This sheet makes up the magnet core of a six-pole motor running at up to 2,000 rpm.

- Shaft: 55.04 mm, shrink fit, with two opposite keys 16 mm wide that reach a radius of 31.5 mm.
- Magnets: one flat block per pole in each packet, 37 mm wide and 5 mm thick, 45.8 mm long and 63.5 g, potted in the sheets.
- Stator bore: 95 mm, with an air gap of 0.75 mm at the middle of each pole.
- The core is 230 mm long, in five packets. Each packet's poles stand 2 degrees on from the last, on the same straight keys.
- Torque should be even round the turn.
- Tool cost matters: one sheet for all packets.
- 184,000 a year.

Five packet angles on straight keys would normally take several sheets. This one has three pairs of opposite key notches, set 0, 2 and 4 degrees from the pole pattern. Turned over, the same sheet gives minus 2 and minus 4, so one progressive die serves the whole core. The notches are 16.1 mm wide and lie between the poles, with at least 3 mm of iron to the magnet pockets.

The sheet is 0.5 mm M400-50A. Each pole is an arc of 37.75 mm radius, smaller than the rotor's own 46.75 mm, so the gap widens toward the pole's edges and the torque is smoother.

The pockets give the magnets 0.1 mm all round and run 2.2 mm past their ends. That potted space and a bridge of only 1.1 mm limit the flux that leaks round the magnet. At 2,000 rpm magnet and pole cap pull with 0.124 x 0.0405 x 209² = 220 N, or 110 N on each bridge of a 46 mm packet. The bridges run 60 degrees off that pull, so it bends them: 95 N across a length of 2.4 mm, held at both ends, gives 95 x 1.2 / (46 x 1.1² / 6) = 12 MPa. With 1 MPa of tension that makes about 13 MPa, far below the sheet's yield point of about 300 MPa.

The model, in build123d:

```python
"""Rotor lamination."""

import math
from build123d import *

STACK_AT, STACK_L, SHEET = 170, 230, 0.5
STATOR_BORE = 95
AIR_GAP = 0.75
SLOTS = 36
SLOT_PITCH = 360 / SLOTS
POLES, BLOCKS = 6, 5
SKEW = SLOT_PITCH / BLOCKS  # each packet of sheets, with its magnets, stands so far on from the last: one slot in all, which cancels the cogging
ROTOR_D, POLE_R = STATOR_BORE - 2 * AIR_GAP, 37.75  # the poles are crowned, for an even torque
MAGNET_W, MAGNET_T, MAGNET_AT, MAGNET_PLAY = 37, 5, 38, 0.1
BRIDGE, BARRIER = 1, 2.1  # iron over a pocket's end; the potted space beside a magnet
CORE_D = 55
CORE_KEYWAY = (STACK_AT + STACK_L / 2, 220, 16, 6, CORE_D)
CORE_KEY_ANGLES = (0, 180)  # two keys lie opposite each other, which keeps the core in balance
CORE_KEY_H = 10
KEY_ROOM = 0.3


def polar(r, angle):
    return r * math.cos(math.radians(angle)), r * math.sin(math.radians(angle))


def sketch_of(corners, plane=Plane.XZ):
    radii = [c[2] if len(c) > 2 else 0 for c in corners]
    with BuildSketch(plane) as sketch:
        with BuildLine():
            if any(radii):
                FilletPolyline([c[:2] for c in corners], radius=radii, close=True)
            else:
                Polyline([c[:2] for c in corners], close=True)
        make_face()
    return sketch.sketch


POLE_ANGLES = [(k + 0.5) * 360 / POLES for k in range(POLES)]
CORE_KEY_TOP = CORE_D / 2 - CORE_KEYWAY[3] + CORE_KEY_H + KEY_ROOM
CROWN_AT = ROTOR_D / 2 - POLE_R
ROTOR_OUTLINE = [(*polar(CROWN_AT + POLE_R / math.cos(math.pi / POLES), a), POLE_R) for a in POLE_ANGLES]


def magnet_pocket():
    """The pocket ends in potted spaces that keep the flux from leaking round the magnet."""
    low, high, side = MAGNET_AT - MAGNET_T / 2 - MAGNET_PLAY, MAGNET_AT + MAGNET_T / 2 + MAGNET_PLAY, MAGNET_W / 2 + MAGNET_PLAY
    tip = side + BARRIER
    crown = CROWN_AT + math.sqrt((POLE_R - BRIDGE) ** 2 - tip ** 2)
    end = [(low, side), (low + 1, side), (crown - 1.5, tip, 0.5), (crown, tip, 0.5), (high, side)]
    return [(x, -y, *r) for x, y, *r in end] + end[::-1]


CORE_NOTCH = [(CORE_D / 2 - 3, -CORE_KEYWAY[2] / 2 - 0.05), (CORE_KEY_TOP, -CORE_KEYWAY[2] / 2 - 0.05, 0.4), (CORE_KEY_TOP, CORE_KEYWAY[2] / 2 + 0.05, 0.4), (CORE_D / 2 - 3, CORE_KEYWAY[2] / 2 + 0.05)]
NOTCH_ANGLES = [k * (120 + SKEW) + a for a in CORE_KEY_ANGLES for k in range(3)]

outline, pocket, notch = (sketch_of(corners, Plane.XY) for corners in (ROTOR_OUTLINE, magnet_pocket(), CORE_NOTCH))
with BuildPart() as lamination:
    with BuildSketch():
        add(outline)
        Circle(CORE_D / 2, mode=Mode.SUBTRACT)
        for angle in NOTCH_ANGLES:
            add(notch, rotation=angle, mode=Mode.SUBTRACT)
        with PolarLocations(0, POLES, start_angle=POLE_ANGLES[0]):
            add(pocket, mode=Mode.SUBTRACT)
    extrude(amount=SHEET)

result = lamination.part
```
